Design the coloured panel through which the keys of a toy's remote stand out.

Heights are above the joint of the remote's shells, positions from its centre.
- The front frame has a window 110.4 mm wide and 56 mm high; the frame's underside is at 4 mm and its face at 5.5 mm. At the underside the window has eight corners, rounded to 3 mm: 48.1 mm left and right at 26.6 mm down, 55.4 mm at 17 mm down, 46.1 mm at 27.1 mm up, and 43 mm at 29.4 mm up.
- Behind lies a silicone key mat, its top at 3.5 mm and 1.2 mm thick, then a circuit board of 1.2 mm. Both have 2.6 mm holes 46 mm left and right, 14 mm down.
- Twenty keys rise from the mat to 6.8 mm. Those of the lowest row are 13 x 5.9 mm at a pitch of 15.8 mm; the others are supplied as outlines.
- A pilot lamp sits 24.8 mm up on the centreline.

The keys must not jam, and mat, board and panel have to line up by themselves on a hand assembly line. Thumbs press hard and off centre. 200,000 a year.

Keys jam when panel and mat disagree about where they are, so one part should position everything. Two 2.5 mm pegs on the panel's back pass through the holes in mat and board, and the three line up by feel. Each key then has about 0.2 mm free all round.

The panel is yellow ABS, moulded, 1.5 mm thick from 3.5 to 5 mm. Its underside lies flat on the mat and holds it down round every key, and the keys stand 1.8 mm proud. In the lowest row 2.4 mm bars remain between the holes, enough to carry a thumb that lands beside a key. The narrowest bars, 1.6 mm, run round the middle key of each group of five; there the keys on both sides stand proud only 2 mm apart, and take the thumb first.

A flange 1.6 mm wider than the face, with its top at 4 mm, hooks under the frame, so the panel needs no screws or glue. The face ends 0.5 mm below the frame. A 1.2 mm hole shows the lamp. The holes run straight through, so the core forms them all.

The part in CadQuery (millimetres):

```python
"""Remote panel."""

import math
import cadquery as cq

WALL = 1.5
DRAFT = math.tan(math.radians(1.5))
RIB_DRAFT = math.tan(math.radians(0.7))


def both(half):
    """An outline from its half at +X, given from the bottom up."""
    return [*half, *((-x, *rest) for x, *rest in reversed(half) if x)]


def oblong(x0, x1, y0, y1):
    return [(x0, y0), (x1, y0), (x1, y1), (x0, y1)]


PEG = 2.5
REMOTE_FACE = both([(48, -26.5), (55.3, -17), (46, 27), (43, 29.3)])
REMOTE_HIGH = 5.5
FACE_Z = 3.5
MAT = 1.2
REMOTE_BOARD_THICK = 1.2
CLUSTER_X, CLUSTER_Y, KEY_PITCH, KEY_WIDE = 27.7, 9.2, 15.8, 13
CLUSTER = [oblong(-5.1, 5.1, -4.2, 4.2), *([(x, up * y) for x, y in both([(5.1, 6.2), (10.9, 11.3), (9.6, 13.3)])] for up in (1, -1)),
           *([(hand * x, y) for y, x in both([(3.6, 7.1), (9, 12.4), (6.4, 15.8)])] for hand in (1, -1))]
KEYS = [*([(hand * CLUSTER_X + x, CLUSTER_Y + y) for x, y in key] for hand in (-1, 1) for key in CLUSTER),
        both([(7.5, 10.9), (9.4, 13.1), (7.4, 18.1)]), both([(0, -0.1), (8, 4.3), (8, 7), (6.8, 8.7)]), both([(6.4, -12.3), (9, -8.5), (7.2, -6.4)]),
        *(oblong(k * KEY_PITCH - KEY_WIDE / 2, k * KEY_PITCH + KEY_WIDE / 2, y, y + 5.9) for places, y in (((-1.5, 1.5), -12.3), (range(-2, 3), -20.5)) for k in places)]
PILOT_LAMP = (0, 24.8)
REMOTE_PEGS = [(-46, -14), (46, -14)]


def grown(points, by):
    """A polygon with its sides moved out."""
    flat = [cq.Vector(x, y) for x, y in points]
    turn = math.copysign(1, sum(a.cross(b).z for a, b in zip(flat, flat[1:] + flat[:1])))
    normals = [cq.Vector((b - a).y, -(b - a).x).normalized() * turn for a, b in zip(flat, flat[1:] + flat[:1])]
    moved = [p + (m + n) * (by / (1 + m.dot(n))) for p, m, n in zip(flat, normals[-1:] + normals, normals)]
    return [(p.x, p.y) for p in moved]


def outline(points, by, radius):
    corners = grown(points, by)
    return cq.Sketch().polygon([*corners, corners[0]]).vertices().fillet(radius)


def prism(points, z0, z1, radius, by=0.0):
    """An outline at z0, drawn to z1 and narrowing by its draft."""
    height = z1 - z0
    top = outline(points, by - DRAFT * height, radius).moved(cq.Location((0, 0, height)))
    return cq.Workplane(origin=(0, 0, z0)).placeSketch(outline(points, by, radius), top).loft(ruled=True)


FLANGE_Z = REMOTE_HIGH - WALL
REMOTE_BOARD_Z = FACE_Z - MAT - REMOTE_BOARD_THICK


def key_holes():
    return (
        cq.Workplane(origin=(0, 0, FACE_Z - 1))
        .placeSketch(*[outline(key, 0.2, 0.7) for key in KEYS])
        .extrude(FLANGE_Z + 3 - (FACE_Z - 1))
    )


def make_remote_panel():
    panel = (
        prism(REMOTE_FACE, FLANGE_Z - 0.3, FACE_Z + WALL, radius=2.9)
        .union(prism(REMOTE_FACE, FLANGE_Z - 1, FLANGE_Z, by=1.6, radius=4))  # flange
        .cut(prism(REMOTE_FACE, 0, FACE_Z, by=-0.8, radius=2.5))
    )

    peg_top = FACE_Z + 0.5
    peg_high = peg_top - (REMOTE_BOARD_Z - 0.5)
    for x, y in REMOTE_PEGS:
        peg = cq.Solid.makeCone(
            PEG / 2, PEG / 2 - RIB_DRAFT * peg_high, peg_high,
            cq.Vector(x, y, peg_top), cq.Vector(0, 0, -1),
        )
        panel = panel.union(cq.Workplane(obj=peg))

    lamp_hole = cq.Workplane("XY").center(*PILOT_LAMP).circle(1.2 / 2).extrude(REMOTE_HIGH)
    return panel.cut(key_holes()).cut(lamp_hole)


result = make_remote_panel()
```
